Design the hollow spindle that turns one workpiece. Positions run back from its front face; angles start at the fixture pin.

- Fixture: through bore 30 H7, eight M6 on 55 from 0°, eight M5 on 80 from 22.5°, 8 mm pin at radius 40.
- Lip seal 95 x 110: 8 to 18. It must come off over the front.
- Crossed roller bearing 80 x 120: 19 to 35, then a spacer to 53.
- Worm wheel, bore 60: 53 to 71. On 70, at 45° steps: 6 mm pins at 0° and 180°, M6 elsewhere.
- Ball bearing 55 x 90: 86 to 104.
- Brake stack from 104.3: spigot 35 x 5; on 45, four 6 mm dowels from 0°, with M6 27° either side.

The brake slips at 487 N m. Workpieces press with 147 N across or 294 N along the axis. Coolant in front, oil behind; index error 90 arcseconds. Yearly need: 160.

Accuracy decides how this is made. It is turned from 42CrMo4 bar and nitrided, which hardens the seal track. Seats, seal track, bearing shoulder, bore and front face are then ground in one holding, so they run true to each other.

- **Front:** the faceplate is 94.5, under the 95 seal track, and a 1.5 cone joins them. The seal slides off over it.
- **Main bearing:** the 80 seat ends at 52.4, 0.6 short of the wheel. The wheel therefore clamps spacer and bearing, and doesn't stop on the spindle.
- **Wheel pilot:** 60.02 for a light press, but it reaches only 7 into the wheel. Behind it 59.8 lets the wheel slide up freely.
- **Rear end:** it stands 0.3 beyond the ball bearing, so the brake stack seats on the spindle and not on the bearing ring.
- **Dowel holes:** 8.5 deep. At slip each dowel takes at most 487 / (4 x 0.0225) = 5.4 kN. Over 6 x 8 mm that is 113 MPa.
- **Spigot bore:** 35, and 6 deep for the 5 mm spigot.

CAD program (FreeCAD, mm):

```python
"""Spindle. z runs back from its front face; the names in _Y count from 10 behind that face. The fixture pin is at 90 degrees, on +y."""

import math
import FreeCAD as App
import Part
from FreeCAD import Vector

M5 = (5, 0.8)
M6 = (6, 1)
TAP_RUN_OUT = 2.5  # pitches of core hole under a blind thread
K5 = 0.01  # interference of the ball bearing's inner ring, on the diameter
HUB_PRESS = 0.02  # interference of the worm wheel, on the diameter
SHOULDER_R = 0.6
DRILL_ANGLE = 118
EDGE = 0.5
MAIN_BEARING, REAR_BEARING = (80, 120, 16), (55, 90, 18)
FRONT_SEAL = (95, 110, 10)
FACE_D, FACE_Y, FACE_T, BORE_D = 94.5, -10, 7.5, 30
INNER_PCD, OUTER_PCD, FACE_HOLES, PIN_HOLE_D, PIN_HOLE_DEPTH = 55, 80, 8, 8, 7
INNER_THREAD_DEPTH, OUTER_THREAD_DEPTH, WHEEL_THREAD_DEPTH, TAIL_THREAD_DEPTH = 12, 10, 12, 13.5
TRACK_LEAD = 1.5  # a cone from the faceplate's rim up to the seal's track
MAIN_Y = 9
WHEEL_GAP = 0.6
WORM_Y = 52
WHEEL_W = 18
WHEEL_PILOT_D, WHEEL_PILOT_L, WHEEL_LEAD_D, WHEEL_PCD = 60, 7, 59.8, 70  # its screws draw the wheel onto the short pilot
WHEEL_Y = WORM_Y - WHEEL_W / 2
WHEEL_SCREW_ANGLES, WHEEL_PIN_ANGLES = (45, 90, 135, 225, 270, 315), (0, 180)
WHEEL_TURN = -90  # brings the wheel's pins into line with the fixture pin
DOWEL_D = 6
DOWEL_HOLE_DEPTH = 8.5
TAIL_Y = 76
REAR_Y = TAIL_Y + REAR_BEARING[2]  # rear face of the ball bearing
TAIL_END_Y = REAR_Y + 0.3
TAIL_PCD = 45
TAIL_PILOT_D = 35
TAIL_PILOT_DEPTH = 6
TAIL_DOWEL_ANGLES, TAIL_SCREW_ASIDE = (0, 90, 180, 270), 27
TAIL_SCREW_ANGLES = [a + side * TAIL_SCREW_ASIDE for a in TAIL_DOWEL_ANGLES for side in (-1, 1)]  # at 15 N m their friction takes 270 N m off the dowels

UP, DOWN = Vector(0, 0, 1), Vector(0, 0, -1)


def round_about(diameter, angles, z=0):
    """Places on a bolt circle."""
    return [Vector(diameter / 2 * math.cos(math.radians(a)), diameter / 2 * math.sin(math.radians(a)), z) for a in angles]


def spaced(count, start=0):
    return [start + 360 * k / count for k in range(count)]


def stepped(start, steps):
    """One side of the section of a turned piece that begins at start: each step is (diameter, where it ends)."""
    begins = [start] + [end for _, end in steps]
    return [Vector(d / 2, 0, z) for (d, end), begin in zip(steps, begins) for z in (begin, end)]


def rims(shape, *circles):
    """The round edges about the z axis with these (diameter, z)."""
    return [e for e in shape.Edges if isinstance(e.Curve, Part.Circle)
            and any(abs(e.Curve.Radius - d / 2) < 1e-3 and (e.Curve.Center - Vector(0, 0, z)).Length < 1e-3 for d, z in circles)]


def drill_pointed(places, direction, diameter, depth):
    """A blind hole that ends in the drill's point."""
    point = diameter / 2 / math.tan(math.radians(DRILL_ANGLE / 2))
    tools = []
    for place in places:
        tools.append(Part.makeCylinder(diameter / 2, depth, place, direction))
        tools.append(Part.makeCone(diameter / 2, 0, point, place + direction * depth, direction))
    return tools


def core_hole(thread):
    """The nearest stock drill."""
    d = thread[0] - thread[1]
    return round(d, 1) if d < 13 else round(2 * d) / 2


def tap(places, direction, thread, depth):
    """A thread, and its deeper core hole."""
    threads = [Part.makeCylinder(thread[0] / 2, depth, place, direction) for place in places]
    return threads + drill_pointed(places, direction, core_hole(thread), depth + TAP_RUN_OUT * thread[1])


def lead_in(places, direction, diameter, length):
    return [Part.makeCone(diameter / 2 + length, diameter / 2, length, place, direction) for place in places]


SPINDLE_L, SPINDLE_SHOULDER = TAIL_END_Y - FACE_Y, WHEEL_Y - WHEEL_GAP - FACE_Y
SPINDLE_STEPS = [(FRONT_SEAL[0], MAIN_Y - FACE_Y), (MAIN_BEARING[0], SPINDLE_SHOULDER), (WHEEL_PILOT_D + HUB_PRESS, WHEEL_Y + WHEEL_PILOT_L - FACE_Y),
                 (WHEEL_LEAD_D, TAIL_Y - FACE_Y), (REAR_BEARING[0] + K5, SPINDLE_L)]
INNER_THREADS = (round_about(INNER_PCD, spaced(FACE_HOLES)), UP, M6, INNER_THREAD_DEPTH)
OUTER_THREADS = (round_about(OUTER_PCD, spaced(FACE_HOLES, 180 / FACE_HOLES)), UP, M5, OUTER_THREAD_DEPTH)
PIN_HOLE = (round_about(OUTER_PCD, [90]), UP, PIN_HOLE_D, PIN_HOLE_DEPTH)
WHEEL_THREADS = (round_about(WHEEL_PCD, [a + WHEEL_TURN for a in WHEEL_SCREW_ANGLES], SPINDLE_SHOULDER), DOWN, M6, WHEEL_THREAD_DEPTH)
WHEEL_PIN_HOLES = (round_about(WHEEL_PCD, [a + WHEEL_TURN for a in WHEEL_PIN_ANGLES], SPINDLE_SHOULDER), DOWN, DOWEL_D, DOWEL_HOLE_DEPTH)
TAIL_THREADS = (round_about(TAIL_PCD, TAIL_SCREW_ANGLES, SPINDLE_L), DOWN, M6, TAIL_THREAD_DEPTH)
TAIL_DOWELS = (round_about(TAIL_PCD, TAIL_DOWEL_ANGLES, SPINDLE_L), DOWN, DOWEL_D, DOWEL_HOLE_DEPTH)

track, seat, pilot, lead, tail = SPINDLE_STEPS
outside = stepped(0, [(FACE_D, FACE_T - TRACK_LEAD)]) + stepped(FACE_T, SPINDLE_STEPS)
inside = stepped(0, [(BORE_D, SPINDLE_L - TAIL_PILOT_DEPTH), (TAIL_PILOT_D, SPINDLE_L)])
section = outside + inside[::-1]
spindle = Part.Face(Part.makePolygon(section + section[:1])).revolve(Vector(0, 0, 0), Vector(0, 0, 1), 360)

ends = [(FACE_D, 0), (BORE_D, 0), tail, (TAIL_PILOT_D, SPINDLE_L)]
spindle = spindle.makeChamfer(EDGE, rims(spindle, *ends, track, seat, lead))
shoulders = [(d, begin) for (_, begin), (d, _) in ((track, seat), (seat, pilot), (lead, tail))]
spindle = spindle.makeFillet(SHOULDER_R, rims(spindle, *shoulders))

tools = []
for threads in (INNER_THREADS, OUTER_THREADS, WHEEL_THREADS, TAIL_THREADS):
    tools += tap(*threads)
for holes in (PIN_HOLE, WHEEL_PIN_HOLES, TAIL_DOWELS):
    tools += drill_pointed(*holes)
tools += lead_in(PIN_HOLE[0], UP, PIN_HOLE_D, EDGE)
tools += lead_in(INNER_THREADS[0], UP, M6[0], EDGE)

result = spindle.cut(tools)
Part.show(result)
```
